Design the top cover of a palm-sized quadcopter, which also works its power switch; 200,000 a year, handled daily. From the body's middle on the seam (mm, nose toward -y), it meets the lower shell at z 0 ahead of y -27.5 and a frame at z 5.3 behind that, where 1.7 mm holes at x ±5.5, y 27.4 locate it and a shoulder band flanks it from y 4.9 back. Thread-forming 1.4 mm screws come from below, up to z 4 at x ±16, y -29.6, and up to z 6.45 at x 0, y 21 through a circuit board whose top is at z 3.2; the switch's stem ends at z 5.1 at x 0, y 9.8 and travels 0.25; 3 mm lights point forward from y -33.2 at x ±11.3, z 0; and folded propeller blades pass above z 12.3.

A thin, curved cover at this volume is an injection moulding, and ABS gives both a firm skin and a springy button. The sides are 0.9 mm and the crown 1 mm, peaking at z 9.7, which stays clear of the folded blades.

The button needs no separate piece. A 0.5 mm slit frees an 8.6 mm disc on a tongue rooted 9.2 mm behind its centre. Its plunger stops 0.2 mm short of the switch, so tolerances do not hold the switch down. A press moves it 0.45 mm, which strains the root by about 1.5 x 1 x 0.45 / 9.2² = 0.8 %. A shallow dish guides the finger.

The rear boss reaches down to the board, so one screw ties canopy, board and frame together. Two 1.5 mm pegs locate the tail. In the nose, half bezels and ribs close over the lights, with the other halves in the shell below.

The part in FreeCAD (millimetres):

```python
"""Canopy."""

import math
import FreeCAD as App
import Part
from FreeCAD import Vector

WALL = 0.9
DRAFT = 1.5
RIB, RIB_DRAFT = 1.1, 0.6
PEG = 1.5
PILOT = 1.1
BOSS = 3.2
LEAD_IN = 0.3
NOSE_PLAN = [(7.5, -38.8, 10, 29), (15.2, -37.2, 3.5, 24), (19.2, -32, 3.5, 13), (19.4, -25, 40, 3), (18.5, -6.6, 1.2, 3), (17.3, -4.6, 1.2, 8)]
CANOPY_PLAN = NOSE_PLAN + [(13.9, 11.6, 0.9, 13), (16, 19, 1.2, 2), (14.2, 28, 2.6, 2), (10.6, 29.8, 5, 2), (0, 30.8, 45, 2)]
CROWN = [(-42, 3.3, 48), (-32, 6.7, 72), (-22, 8.7, 92), (-12, 9.5, 100), (-2, 9.7, 100), (8, 9.5, 100), (18, 9, 100), (28, 8.1, 100), (38, 6.8, 100)]  # y, z, radius across
CROWN_WALL, CANOPY_EDGE = 1, 0.8
APRON = ((12, 11.4, 8.7), (0.33, 0.13, 0.93))  # the facet between crown and shoulder band
TAIL_CENTRE, TAIL_RADIUS, TAIL_TOP, TAIL_SLOPE = -25, 52.2, 8.2, 27
SKIRT_END = -27.5
BUTTON_Y, BUTTON_D, BUTTON_SLIT, BUTTON_NECK, BUTTON_ROOT = 9.8, 8.6, 0.5, 6.2, 19
DISH_RADIUS, DISH_DEPTH = 18, 0.3
PLUNGER, PLUNGER_GAP = 1.8, 0.2  # the gap outlasts the tolerances of canopy and switch
CANOPY_PEG = (5.5, 27.4)
NOSE_SCREW = (16, -29.6)
TAIL_SCREW = (0, 21)
FRAME_TOP = 5.3
BAND_FROM = 4.9
FIT = 0.1  # gap between mouldings that lie side by side
LIGHT_X = 11.3
LIGHT_BACK = -33.2
LED_D = 3
BEZEL_D, BEZEL_FRONT, BEZEL_CUP, BEZEL_DEPTH = 7.2, -39, 5.2, 1.1
BOARD_T = 0.8
FLIGHT_Z = 2.4
SWITCH_SIZE = (4.2, 2.8, 1.4)
SWITCH_STEM = 0.5


def tan(angle):
    return math.tan(math.radians(angle))


def pair(x, *rest):
    """A place and its mirror image across the body's middle."""
    return [(x, *rest), (-x, *rest)]


def rounded(corners, z=0.0):
    """A closed wire at height z round corners given as x, y, radius."""
    points = [Vector(x, y, z) for x, y, _ in corners]
    bends = []
    for before, point, after, corner in zip(points[-1:] + points[:-1], points, points[1:] + points[:1], corners):
        r = corner[2]
        u = (before - point).normalize()
        v = (after - point).normalize()
        half = u.getAngle(v) / 2
        reach = r / math.tan(half)
        middle = point + (u + v).normalize() * (r / math.sin(half) - r) if r else point
        bends.append((point + u * reach, middle, point + v * reach))
    edges = []
    for bend, following, corner in zip(bends, bends[1:] + bends[:1], corners):
        if corner[2]:
            edges.append(Part.Arc(*bend).toShape())
        edges.append(Part.LineSegment(bend[2], following[0]).toShape())
    return Part.Wire(edges)


def plan(corners, z, inset=0.0):
    """The outline at height z: each side stands in by its lean and by inset."""
    right = [Vector(x, y, 0) for x, y, *_ in corners]
    points = [Vector(-right[0].x, right[0].y, 0), *right] + ([Vector(-right[-1].x, right[-1].y, 0)] if right[-1].x else [])
    leans = [c[3] for c in (*corners, corners[-1])]
    sides = []
    for a, b, angle in zip(points, points[1:], leans):
        normal = Vector(a.y - b.y, b.x - a.x, 0).normalize()
        sides.append((normal, normal.dot(a) + abs(z) * tan(angle) + inset / math.cos(math.radians(angle))))
    if not right[-1].x:
        sides.append((Vector(1, 0, 0), 0))
    half = []
    for (m, p), (n, q), corner in zip(sides, sides[1:], corners):
        turn = m.x * n.y - m.y * n.x
        half.append(((p * n.y - q * m.y) / turn, (m.x * q - n.x * p) / turn, max(corner[2] - math.copysign(inset, turn if corner[0] else 1), 0.3)))
    whole = half + [(-x, y, r) for x, y, r in half[::-1] if x > 0.01]
    return rounded(whole, z)


def hull(corners, start, end, inset=0.0):
    return Part.makeLoft([plan(corners, start, inset), plan(corners, end, inset)], True, True)


def facet(where, inset=0.0):
    """A block that stands on the facet and covers all beyond it."""
    normal = Vector(*where[1]).normalize()
    block = Part.makeBox(80, 80, 40, Vector(-40, -40, 0))
    block.Placement = App.Placement(Vector(*where[0]) - normal * inset, App.Rotation(Vector(0, 0, 1), normal))
    return block


def bezels(side):
    """The halves of both light bezels above (1) or below (-1) the seam."""
    section = rounded([(0, BEZEL_FRONT, 0), (BEZEL_D / 2 - 0.3, BEZEL_FRONT, 0.6), (BEZEL_D / 2 + 0.2, LIGHT_BACK, 0), (0, LIGHT_BACK, 0)])
    bezel = Part.Face(section).revolve(Vector(0, 0, 0), Vector(0, -side, 0), 180)
    return [bezel.translated(Vector(x, 0, 0)) for x, in pair(LIGHT_X)]


def light_bores():
    """Cup and bore for both LEDs."""
    bore = LED_D / 2 + 0.05
    points = [(0, BEZEL_FRONT - 1), (BEZEL_CUP / 2 + 0.2, BEZEL_FRONT - 1), (BEZEL_CUP / 2, BEZEL_FRONT + 0.1), (bore, BEZEL_FRONT + BEZEL_DEPTH),
              (bore, LIGHT_BACK + RIB + 0.3), (0, LIGHT_BACK + RIB + 0.3)]
    section = Part.makePolygon([Vector(x, y, 0) for x, y in points + points[:1]])
    seat = Part.Face(section).revolve(Vector(0, 0, 0), Vector(0, 1, 0), 360)
    return [seat.translated(Vector(x, 0, 0)) for x, in pair(LIGHT_X)]


def rectangle(x, y, width, length, z):
    w, h = width / 2, length / 2
    return Part.makePolygon([Vector(x + i * w, y + j * h, z) for i, j in ((-1, -1), (1, -1), (1, 1), (-1, 1), (-1, -1))])


def slot(x, y, length, radius, z):
    a, b = x - length / 2, x + length / 2
    low, high = y - radius, y + radius
    return Part.Wire([
        Part.LineSegment(Vector(a, low, z), Vector(b, low, z)).toShape(),
        Part.Arc(Vector(b, low, z), Vector(b + radius, y, z), Vector(b, high, z)).toShape(),
        Part.LineSegment(Vector(b, high, z), Vector(a, high, z)).toShape(),
        Part.Arc(Vector(a, high, z), Vector(a - radius, y, z), Vector(a, low, z)).toShape(),
    ])


def light_cradles(depth):
    """A rib before and behind each LED's flange, from the seam into a shell"""
    width, length = LED_D + 2 * RIB, RIB - 0.1
    grow = 2 * depth * tan(RIB_DRAFT)
    return [Part.makeLoft([rectangle(x, y, width, length, 0), rectangle(x, y, width + grow, length + grow, depth)], True, True)
            for x, y in pair(LIGHT_X, LIGHT_BACK + 0.6) + pair(LIGHT_X, LIGHT_BACK - 1.6)]


def crown_section(y, z, radius):
    half = 22
    sag = radius - math.sqrt(radius**2 - half**2)
    left, right = Vector(-half, y, z - sag), Vector(half, y, z - sag)
    arc = Part.Arc(left, Vector(0, y, z), right).toShape()
    return Part.Wire([arc] + Part.makePolygon([right, Vector(half, y, -5), Vector(-half, y, -5), left]).Edges)


def crown_height(y):
    return next(z0 + (z1 - z0) * (y - y0) / (y1 - y0) for (y0, z0, _), (y1, z1, _) in zip(CROWN, CROWN[1:]) if y <= y1)


def canopy_body(share=0.0):
    """The canopy's skin as a solid; share 1 gives the room inside its wall."""
    inset, drop = share * WALL, share * CROWN_WALL
    crown = Part.makeLoft([crown_section(y, z - drop, radius) for y, z, radius in CROWN], True, False, False, 8)
    apron = Part.makeBox(18, 30, 12, Vector(2, BAND_FROM, 0)).common(facet(APRON, inset))
    skin = hull(CANOPY_PLAN, 0, 10, inset).common(crown)
    if not share:
        largest = sorted(skin.Faces, key=lambda f: f.Area)[-2:]
        skin = skin.makeFillet(CANOPY_EDGE, max(largest, key=lambda f: f.CenterOfMass.z).Edges)
    skin = skin.cut([apron, apron.mirror(Vector(0, 0, 0), Vector(1, 0, 0))])
    slope = [(-3, 3 * tan(TAIL_SLOPE)), (8, -8 * tan(TAIL_SLOPE)), (8, 3 * tan(TAIL_SLOPE)), (-3, 3 * tan(TAIL_SLOPE))]
    section = Part.makePolygon([Vector(TAIL_RADIUS + r, TAIL_CENTRE, TAIL_TOP - drop + z) for r, z in slope])
    return skin.cut(Part.Face(section).revolve(Vector(0, TAIL_CENTRE, 0), Vector(0, 0, 1), 180))


def frame_room():
    """What the upper frame takes from under the canopy."""
    points = [(SKIRT_END - FIT - tan(3), -1), (45, -1), (45, FRAME_TOP), (SKIRT_END - FIT + FRAME_TOP * tan(3), FRAME_TOP)]
    section = Part.makePolygon([Vector(-30, y, z) for y, z in points + points[:1]])
    return Part.Face(section).extrude(Vector(60, 0, 0))


def tongue(grow):
    """The power button with its neck, wider by grow all round."""
    radius, neck = BUTTON_D / 2 + grow, BUTTON_NECK / 2 + grow
    z = FRAME_TOP + 1
    joint = BUTTON_Y + math.sqrt(radius**2 - neck**2)
    left, right = Vector(-neck, joint, z), Vector(neck, joint, z)
    arc = Part.Arc(left, Vector(0, BUTTON_Y - radius, z), right).toShape()
    sides = Part.makePolygon([right, Vector(neck, BUTTON_ROOT, z), Vector(-neck, BUTTON_ROOT, z), left])
    return Part.Face(Part.Wire([arc] + sides.Edges)).extrude(Vector(0, 0, 5))


inside = light_cradles(8)
for x, y in pair(NOSE_SCREW[0] + 2, NOSE_SCREW[1]):
    inside.append(Part.makeLoft([slot(x, y, 4, BOSS / 2, 0), slot(x, y, 4, BOSS / 2 + 8 * tan(RIB_DRAFT), 8)], True, True))
half_wall = canopy_body(0.5)
inside = [part.common(half_wall) for part in inside]

canopy = canopy_body().fuse(bezels(1))
canopy = canopy.cut(canopy_body(1))
canopy = canopy.fuse(inside)
canopy = canopy.cut(frame_room())
canopy = canopy.cut(light_bores())
canopy = canopy.cut([Part.makeCone(PILOT / 2 + 0.01, PILOT / 2 - 0.05, 4.5, Vector(*place)) for place in pair(*NOSE_SCREW, 0)])
for x, y in pair(*CANOPY_PEG):
    peg = Part.makeCylinder(PEG / 2, 2, Vector(x, y, FRAME_TOP - 2))
    peg = peg.makeChamfer(LEAD_IN, [e for e in peg.Edges if e.CenterOfMass.z < FRAME_TOP - 1.9])
    canopy = canopy.fuse([Part.makeCylinder(BOSS / 2 - 0.4, 2, Vector(x, y, FRAME_TOP)), peg])

# boss of the tail screw
foot = Vector(*TAIL_SCREW, FLIGHT_Z + BOARD_T)
height = crown_height(TAIL_SCREW[1]) - CROWN_WALL / 2 - FLIGHT_Z - BOARD_T
canopy = canopy.fuse(Part.makeCone(BOSS / 2, BOSS / 2 + height * tan(RIB_DRAFT), height, foot))
canopy = canopy.cut(Part.makeCone(PILOT / 2 + 0.01, PILOT / 2 - 0.05, 4.5, foot))

# Power button: a dished disc on a tongue, with its plunger
top = crown_height(BUTTON_Y)
canopy = canopy.fuse(Part.makeCone(BUTTON_D / 2 - 2, BUTTON_D / 2 - 0.6, 0.9, Vector(0, BUTTON_Y, top - 0.4 - 0.9)))
tip = FLIGHT_Z + BOARD_T + SWITCH_SIZE[2] + SWITCH_STEM + PLUNGER_GAP
length = top - 1 - tip
canopy = canopy.fuse(Part.makeCone(PLUNGER / 2 - length * tan(DRAFT), PLUNGER / 2, length, Vector(0, BUTTON_Y, tip)))
dish = Part.makeSphere(DISH_RADIUS, Vector(0, BUTTON_Y, top - DISH_DEPTH + DISH_RADIUS))
dish = dish.common(Part.makeCylinder(BUTTON_D / 2 - 0.8, DISH_RADIUS, Vector(0, BUTTON_Y, top - DISH_DEPTH - 1)))
canopy = canopy.cut(dish)
canopy = canopy.cut(tongue(BUTTON_SLIT).cut(tongue(0)))

result = canopy.removeSplitter()
Part.show(result)
```
